Lead screw that closes one finger of a motorised hand and then holds it without power. Each hand has four: 800 a year.

Datum: the housing's bearing shoulder, plus toward the fingertip.
- A bronze nut, M4 × 0.7, pulls toward the shoulder. Its thread works between +2.6 and +18.9 mm; the channel ends at +19.1 mm.
- The screw passes the shoulder through a 4.1 mm hole.
- A thrust ball bearing, 4 × 10 × 4 mm, sits against the shoulder from behind and takes the pull.
- The gearmotor's nose begins at −6 mm, with a 4.6 mm bore. A polymer washer, 8 × 0.5 mm, lies on it and takes the light return thrust. Leave 0.3 mm of end play.
- The motor's tang is 1.5 mm thick, from −8.9 to −6.4 mm. It must see no thrust.
- Loads: 1,340 N static pull; 74 N mm of torque.
- Greased, indoors.

The pull of 1,340 N has to leave the screw before it reaches the motor, so the screw carries its own collar. I turn it in one piece from 303 stainless, which machines freely and doesn't rust under handling.

The collar is 6.5 mm across and 1.2 mm thick, with its front face at −4 mm on the bearing. Its shear stress is 1,340 / (π × 4 × 1.2) = 89 MPa. The thread's core, 7.75 mm², sees 173 MPa. Behind the collar, 0.8 mm remain to the nose: the 0.5 mm washer and 0.3 mm of play.

The tail ends at −8.3 mm, inside the nose. A milled slot, 1.6 mm wide and 2.5 mm deep, takes the tang with 0.6 mm free at both ends, so only torque passes.

The thread starts at +1.5 mm, ahead of the plain part in the guide hole, and the screw ends at +18.8 mm. That keeps nearly the whole nut engaged at full stroke and leaves 0.3 mm to the channel's end.

The part in CadQuery (millimetres):

```python
"""Finger screw."""

import cadquery as cq

SIDE = 0.1  # the slot's play over the tang, both sides together; the tang's root also lies this far inside the nose's rear end
SCREW_D = 4
BEARING_W = 4
THRUST_WASHER_T = 0.5
END_PLAY = 0.3
SCREW_COLLAR_D, SCREW_COLLAR_L, TANG_W, TANG_L, TANG_PLAY = 6.5, 1.2, 1.5, 2.5, 0.6
STACK_L = BEARING_W + SCREW_COLLAR_L + THRUST_WASHER_T + END_PLAY  # between the housing's shoulder and the gearmotor's nose
NOSE_L = 3
MOTOR_FACE = STACK_L + NOSE_L
SCREW_TAIL = TANG_PLAY + SIDE - MOTOR_FACE
FINGER_COLLAR = -BEARING_W
FINGER_SCREW_L = 18.8


def turned(profile):
    """A body of revolution about x through points (x, diameter)."""
    return (
        cq.Workplane("XY")
        .polyline([(x, d / 2) for x, d in profile])
        .close()
        .revolve(360, (0, 0, 0), (1, 0, 0))
    )


length = FINGER_SCREW_L
collar = FINGER_COLLAR

rear = collar - SCREW_COLLAR_L
screw = turned([(length, 0), (length, SCREW_D - 1), (length - 0.5, SCREW_D), (collar, SCREW_D), (collar, SCREW_COLLAR_D), (rear, SCREW_COLLAR_D),
                (rear, SCREW_D), (SCREW_TAIL, SCREW_D), (SCREW_TAIL, 0)])

# the slot takes the gearhead's tang, and no thrust
slot = cq.Workplane("XY", origin=(SCREW_TAIL, 0, 0)).box(2 * TANG_L, TANG_W + SIDE, 2 * SCREW_D)

result = screw.cut(slot)
```
